Fixed wings turn an underwater robot's sinking and rising into forward glide. This one is for the right side. Measurements are aft of the nose, out from the centre plane and up from the centre line, in millimetres.

- Fit the hull's curved flank, which lies 69 out at station 430, 66 at 480 and 61 at 530.
- Locate on two 6 mm pins at stations 430 and 500, height 8, reaching 86 out.
- Aft of station 568, keep outside 57 from the centre; another shell fills that space.
- Stay within 150 of the centre, with at least 110 cm² of plan area outside the hull.
- Carry 5 N of lift and 1.5 bar of outside pressure, in sea and fresh water.
- A leak through the skin must not cost buoyancy.
- Make 20 a year.

A solid wing would waste buoyancy, so this is a hollow PA12 shell with 3 mm walls, printed, sealed and painted. Its root is open. Loose powder comes out there, and closed-cell foam can be poured in, so a leak has no empty space to fill and the thin skins are backed against the sea.

The tip is 130 mm from the centre and its chord is 199 mm. That leaves about 145 cm² outside the hull. At 0.6 m/s and a lift coefficient of 1, lift is 180 × 0.0145 = 2.6 N.

Elliptic sections grow thicker towards the hull and blend into its flank. The root is cut 0.2 mm clear of the hull for adhesive. Each pin enters a 6.2 mm bore in an 11 mm boss, and a 2 mm web ties that boss to both skins.

The inner rear corner is cut back to 57.4 mm from the centre, clear of the neighbouring shell.

The model, in build123d:

```python
"""Right wing."""

import math
from bisect import bisect
from functools import cache
from itertools import accumulate
from build123d import *

FRONT_SEAM, REAR_SEAM, SEAM = 168, 568, 0.25
BOND = 0.1
FRONT_ROW, REAR_ROW = (66, -60, 73, 2.8, 2.2, 5), (56, -47, 78, 3.3, 2.2, 10)
HULL_ROWS = [(FRONT_SEAM + SEAM, *FRONT_ROW), (200, 68, -62, 78, 3, 2.2, 6), (240, 69.5, -64, 83, 3.1, 2.2, 8), (280, 70, -65, 86, 3.1, 2.2, 9),
             (330, 70, -65, 87, 3.1, 2.2, 10), (380, 70, -64, 87, 3.1, 2.2, 10), (430, 69, -62, 86, 3.1, 2.2, 10), (480, 66, -59, 84, 3.1, 2.2, 10),
             (530, 61, -53, 81, 3.2, 2.2, 10), (REAR_SEAM - SEAM, *REAR_ROW)]
WING_Z, WING_PARTING, WING_PINS, WING_PIN_Y = 8, 57, (430, 500), 56
WING_WALL = 3  # filled with closed-cell foam
WING_ROWS = [(36, 338, 624, 25), (50, 350, 622, 22), (62, 363, 620, 18), (70, 374, 619, 14.5), (78, 383, 618, 12), (90, 392, 618, 10.8),
             (104, 401, 618, 10.2), (117, 410, 618, 9.6), (130, 419, 618, 9)]


def beside(x, y, z, side):
    return Plane((x, y, z), (1, 0, 0), (0, side, 0)).location


WING_PLANE = Plane.XZ.shift_origin((0, 0, WING_Z))


def block(x0, x1, y0, y1, z0, z1):
    return Solid.make_box(x1 - x0, y1 - y0, z1 - z0, Plane((x0, y0, z0)))


def rod(d, z0, z1, at=Location()):
    return at * Solid.make_cylinder(d / 2, z1 - z0, Plane.XY.offset(z0))


def cut(*solids):
    add(list(solids), mode=Mode.SUBTRACT)


def superellipse(half, high, power, angle):
    c, s = math.cos(angle), max(math.sin(angle), 0)
    return half * math.copysign(abs(c) ** (2 / power), c), high * round(s, 12) ** (2 / power)


def section(x, half, z0, z1, above, below, mid):
    """The hull's outline at one station."""
    edges = []
    for high, power in ((z1 - mid, above), (z0 - mid, below)):
        fine = [Vector(x, y, mid + z) for y, z in (superellipse(half, high, power, k * math.pi / 400) for k in range(401))]
        run = [0, *accumulate((b - a).length for a, b in zip(fine, fine[1:]))]
        spots = [(bisect(run, s := run[-1] * k / 12) - 1, s) for k in range(1, 12)]
        points = [fine[0], *(fine[i] + (fine[i + 1] - fine[i]) * ((s - run[i]) / (run[i + 1] - run[i])) for i, s in spots), fine[-1]]
        ways = [Vector(0, 0, way * high).normalized() * (run[-1] / 12) for way in (1, -1)]
        edges.append(Edge.make_spline(points, ways, parameters=list(range(13)), scale=False))
    return Wire(edges)


def even(rows, count):
    """Rows at even steps, on curves that pass through the given ones and never overshoot them."""
    steps = [math.hypot(b[0] - a[0], max(abs(v - u) for u, v in zip(a[1:4], b[1:4]))) for a, b in zip(rows, rows[1:])]
    rates = [[(v - u) / h for u, v in zip(a, b)] for a, b, h in zip(rows, rows[1:], steps)]
    slopes = [rates[0], *([2 * p * q / (p + q) if p * q > 0 else 0 for p, q in zip(a, b)] for a, b in zip(rates, rates[1:])), rates[-1]]
    out = []
    for i in range(count):
        s, k = i * sum(steps) / (count - 1), 0
        while k < len(steps) - 1 and s > steps[k]:
            s, k = s - steps[k], k + 1
        t, h = s / steps[k], steps[k]
        out.append([(1 + 2 * t) * (1 - t) ** 2 * a + t * (1 - t) ** 2 * h * p + t * t * (3 - 2 * t) * b + t * t * (t - 1) * h * q
                    for a, b, p, q in zip(rows[k], rows[k + 1], slopes[k], slopes[k + 1])])
    return out


def inset(rows, wall):
    near = [(rows[max(k - 1, 0)], rows[min(k + 1, len(rows) - 1)]) for k in range(len(rows))]
    thick = lambda k, i: wall * math.hypot(1, (near[k][1][i] - near[k][0][i]) / (near[k][1][0] - near[k][0][0]))
    inner = [(r[0], r[1] - thick(k, 1), r[2] + thick(k, 2), r[3] - thick(k, 3), *r[4:]) for k, r in enumerate(rows)]
    return [r for r in inner if min(r[1], r[6] - r[2], r[3] - r[6]) > 4]


def body(rows, count, wall=0):
    """A smooth solid through the rows; with wall, the room inside it."""
    rows = even(rows, count)
    return Solid.make_loft([section(*r) for r in (inset(rows, wall) if wall else rows)])


def foil(rows, plane, count):
    """A smooth fin through elliptic sections."""
    return Solid.make_loft([Wire([Edge.make_ellipse((b - a) / 2, t, Plane(plane.from_local_coords(((a + b) / 2, 0, h)), plane.x_dir, plane.z_dir))])
                            for h, a, b, t in even(rows, count)])


@cache
def hull_clearance():
    return body(HULL_ROWS, 12, -2 * BOND)


@cache
def wing_foil():
    return foil(WING_ROWS, WING_PLANE, 14)


@cache
def wing_room():
    room = foil([(h, a + 4 * WING_WALL, b - 4 * WING_WALL, t - WING_WALL) for h, a, b, t in WING_ROWS], WING_PLANE, 14)
    room &= block(0, 700, WING_WALL - WING_ROWS[-1][0], -40, -50, 50) - block(REAR_SEAM - 8, 800, -WING_PARTING - 6, 0, -60, 60)
    return room - [beside(x, -WING_PIN_Y, WING_Z, -1) * boss for x in WING_PINS for boss in (rod(11, 0, 34), block(-1, 1, -50, 50, -20, 32))]


@cache
def make_left_wing():
    room = wing_room()
    with BuildPart() as wing:
        add(wing_foil())
        fillet(wing.faces().sort_by(Axis.Y)[0].edges(), 0.4)
        cut(block(REAR_SEAM - 2, 700, -WING_PARTING - 0.4, 0, -50, 50))
        cut(hull_clearance())
        cut(*room.solids())
        cut(*(rod(6 + 2 * BOND, 0, 31, beside(x, -WING_PIN_Y, WING_Z, -1)) for x in WING_PINS))
    return wing.part


with BuildPart() as wing:
    add(mirror(make_left_wing(), Plane.XZ, mode=Mode.PRIVATE))

result = wing.part
```
